Design a cover for the hand openings in a robot's cast-iron body. There are three openings per robot, so 600 covers a year.

Measured from the opening's centre, the hole is 112 mm wide and 92 mm high. Round it lies a flat milled seat, 151.5 × 131.5 mm with corners of 10.75 mm radius, sunk 1.5 mm into the wall. Four M3 threads stand at ±65 mm across and ±55 mm up.

The cover keeps fingers and dust away from the cables inside. It carries no load beyond a knock or a leaning hand. The hall is dry, and the outside is wiped with a damp cloth. A fitter takes the cover off with a hex key.

A flat cover needs no tooling if it is laser cut, and mild steel sheet is the cheapest stock that will take a knock. The cover is 2 mm thick and stands 0.5 mm out of its seat.

The outline is 150 × 130 mm with 10 mm corners. That leaves 0.75 mm all round for paint and for the seat's tolerance, while the plate overlaps the opening by 19 mm on every side. Four 3.4 mm holes match the M3 threads, 10 mm in from each edge.

The cut edges are tumbled so that they do not scratch hands. Bare DC01 would rust under a damp cloth, so the plate is painted.

CAD program (build123d, mm):

```python
"""Wall plate."""

from math import acos, sin, tan
from build123d import *

CLEAR = {2: 2.4, 3: 3.4, 4: 4.5, 5: 5.5, 6: 6.6, 8: 9, 10: 11}
SHEET = 2
CORNERS = ((-1, -1), (1, -1), (1, 1), (-1, 1))
HATCH_W = 150
HATCH_H = 130
HATCH_CORNER = 10
HATCH_SCREWS = [(i * (HATCH_W / 2 - HATCH_CORNER), j * (HATCH_H / 2 - HATCH_CORNER)) for i, j in CORNERS]


def outline(corners, plane=Plane.XY):
    """A sketch through corners (x, y), or (x, y, radius) where a corner is rounded."""
    spots = [Vector(c[0], c[1]) for c in corners]
    with BuildSketch(plane) as sketch:
        with BuildLine():
            ends = []
            for i, (corner, spot) in enumerate(zip(corners, spots)):
                if len(corner) == 2:
                    ends.append((spot, spot))
                    continue
                back, on = (spots[i - 1] - spot).normalized(), (spots[(i + 1) % len(spots)] - spot).normalized()
                half, radius = acos(back.dot(on)) / 2, corner[2]
                ends.append((spot + back * (radius / tan(half)), spot + on * (radius / tan(half))))
                ThreePointArc(ends[-1][0], spot + (back + on).normalized() * (radius / sin(half) - radius), ends[-1][1])
            for (_, a), (b, _) in zip(ends, ends[1:] + ends[:1]):
                if (a - b).length > 1e-6:
                    Line(a, b)
        make_face()
    return sketch.sketch


def oblong(xs, ys, radius):
    return [(xs[0], ys[0], radius), (xs[1], ys[0], radius), (xs[1], ys[1], radius), (xs[0], ys[1], radius)]


def raise_by(sketch, height, mode=Mode.ADD):
    extrude(sketch, amount=height, dir=(0, 0, 1), mode=mode)


def hatch_corners(grow=0):
    w, h = HATCH_W / 2 + grow, HATCH_H / 2 + grow
    return oblong((-w, w), (-h, h), HATCH_CORNER + max(grow, 0))


with BuildPart() as plate:
    raise_by(outline(hatch_corners()), SHEET)
    with Locations(*HATCH_SCREWS):
        Hole(CLEAR[3] / 2)

result = plate.part
```
